This is the rear panel of a small indoor robot: it carries the main switch and the charging socket, vents the motors and braces the body's two sides, whose inner faces are 136 mm apart with some scatter from bending. Take as datum the point of its outer face midway between the sides and 12 mm above its lower edge; the face looks rearward and 12 degrees up. Two M3 screws come through each side, 6.5 mm below and 11 mm above the datum along the face and 8 mm behind it, with no room to hold a nut. The snap-in rocker switch, on the right, has a 21 x 15 mm bezel and needs a 12.9 x 19.2 mm cut-out in 2 mm sheet; the socket, on the left, has an M8 thread. We build 3,000 a year.

The switch snaps into 2 mm sheet, and that thickness also braces the sides, so the panel is laser-cut from 2 mm 5052-H32. A folded tab at each end meets the side screws, drilled 4.2 mm for two clinch nuts. The tabs' outer faces are 135.6 mm apart, which leaves 0.2 mm a side to slide the panel in.

The switch stands upright, which sets the height. The panel is 28.5 mm high, and the cut-out sits in the middle of it with 4.65 mm of metal above and below. Its centre is 53.5 mm out, so it ends 3.9 mm short of the bend. The socket's hole is 8.2 mm, 54 mm out on the other side.

Between them lie three vents 3.2 mm wide. The middle one is 90 mm long and stops about 2 mm from the switch's cut-out.

The part in CadQuery (millimetres):

```python
"""Tail plate.

The origin is the datum: x (u) runs to the robot's right, y (v) up the panel and z out of its outer face.
"""

import cadquery as cq

SHEET = 2
BEND_R = 2
BEND_OUT = BEND_R + SHEET
SLOT_W = 3.2  # of the vents
CLINCH_HOLE = 4.2  # for an M3 self-clinching nut
HULL_Y = 70
INNER_Y = HULL_Y - SHEET
TAB_PLAY = 0.2  # at each side, for the scatter of the bends; the screws draw it shut
TAB_Y = INNER_Y - TAB_PLAY
TAB_U = TAB_Y - BEND_OUT
TAB_DEPTH, TAB_HOLE_DEPTH = 13, 8
VENT_V = (-7.7, 0, 7.7)
TAIL_VENTS, TAIL_HOLE_U, TAIL_HOLE_D = (39.5, 45, 39.5), 54, 8.2  # the hole takes an M8 panel socket
TAIL_V, TAIL_SCREW_V = (-12, 16.5), (-6.5, 11)
SWITCH_AT, SWITCH_CUT = (TAIL_HOLE_U - 0.5, sum(TAIL_V) / 2), (12.9, 19.2)
JACK_AT = (-TAIL_HOLE_U, 0)

# Half of the bent sheet, with its tab's corners rounded, then mirrored
plate = (
    cq.Workplane("XZ", origin=(0, TAIL_V[1], 0))
    .moveTo(0, 0)
    .lineTo(TAB_U, 0)
    .tangentArcPoint((TAB_Y, -BEND_OUT), relative=False)
    .lineTo(TAB_Y, -TAB_DEPTH)
    .lineTo(TAB_Y - SHEET, -TAB_DEPTH)
    .lineTo(TAB_Y - SHEET, -BEND_OUT)
    .tangentArcPoint((TAB_U, -SHEET), relative=False)
    .lineTo(0, -SHEET)
    .close()
    .extrude(TAIL_V[1] - TAIL_V[0])
    .edges("|X and <Z")
    .fillet(3)
    .mirror("YZ", union=True)
)

# Clinch nut holes, through both tabs
plate = plate.cut(
    cq.Workplane("YZ")
    .pushPoints([(v, -TAB_HOLE_DEPTH) for v in TAIL_SCREW_V])
    .circle(CLINCH_HOLE / 2)
    .extrude(HULL_Y, both=True)
)

# Vents
for half, v in zip(TAIL_VENTS, VENT_V):
    plate = plate.cut(cq.Workplane("XY").center(0, v).slot2D(2 * half, SLOT_W).extrude(-SHEET))

# Jack and switch
plate = plate.cut(cq.Workplane("XY").center(*JACK_AT).circle(TAIL_HOLE_D / 2).extrude(-SHEET))
plate = plate.cut(cq.Workplane("XY").center(*SWITCH_AT).rect(*SWITCH_CUT).extrude(-SHEET))

result = plate
```
